- Covers each end of a drone's skids. It grips the ground, softens the touchdown and closes the tube.
- Skid: carbon tube, 12 mm outside and 10 mm inside, 366 mm long, cut square, lying level.
- The joint at mid-skid is 36 mm long, reaches 8.5 mm below the tube's axis and must stay off flat ground.
- It must stay on through mud and wet grass, yet a dealer should replace it by hand.
- Load: up to 147 N on one foot in a hard landing.
- Sun, rain, −20 to +45 °C.
- 400 a year.

Sun, rain and frost point to EPDM. The foot is a simple cap, so a small press mould in two halves, with a core pin for the bore, makes it.

The bore is 11.6 mm for a 12 mm tube. That stretch of about 3 % grips without glue, over 32 mm of tube, and should still let the foot be worked off by hand. A 4 mm end wall keeps the carbon's cut edge from punching through.

The body is 29.5 mm across, with a wall of about 9 mm. Three round ribs bring it to 32 mm, which holds the skid's axis 16 mm up and the middle joint 7.5 mm off flat ground before any load. The ribs touch first, so they give before the full wall does, and they bite into soft ground. How far they flatten at 147 N has to be tested, since the rubber doesn't have all of that height to itself.

The skid's own bending uses up more than half of the 7.5 mm. From the joint's end to the middle rib is 146 mm, and with 147 N on each foot a tube of about 70 GPa bends 147 × 146³ / (3 × 70,000 × 527) = 4.1 mm. A foot 20 mm across, with a wall of about 3 mm, would hold the joint only 1.5 mm up. That is at least 2.6 mm too low, and the joint would strike flat ground in a hard landing. At 32 mm the foot leaves 16 − 8.5 − 4.1 = 3.4 mm for the rubber to flatten, which the test must confirm, along with changing the thicker foot by hand.

The model, in FreeCAD:

```python
"""Foot."""

import FreeCAD as App
import Part
from FreeCAD import Vector

FOOT_D = 32  # keeps the middle joint off the ground as the skid bends
SKID_D = 12
FOOT_L = 36
FOOT_END = 4


def bore(part, d, depth):
    return part.cut(Part.makeCylinder(d / 2, depth, Vector(0, 0, -depth)))


def rim(part, d, z):
    """The round edge of that diameter at that height."""
    return [e for e in part.Edges if isinstance(e.Curve, Part.Circle) and abs(2 * e.Curve.Radius - d) < 1e-3 and abs(e.Curve.Center.z - z) < 1e-3 and abs(e.Curve.Axis.z) > 0.99]


FOOT_BORE = SKID_D - 0.4


def foot_body():
    """The skid's end lies at z = 0."""
    body, mouth = FOOT_D - 2.5, FOOT_END - FOOT_L
    p = Part.makeCylinder(body / 2, FOOT_L, Vector(0, 0, mouth))
    p = p.makeFillet(1.5, rim(p, body, FOOT_END))
    rings = [Part.makeTorus(FOOT_D / 2 - 2.2, 2.2, Vector(0, 0, mouth + 4 + 9 * k)) for k in range(3)]
    return p.fuse(rings).removeSplitter()


result = bore(foot_body(), FOOT_BORE, FOOT_L)
Part.show(result)
```
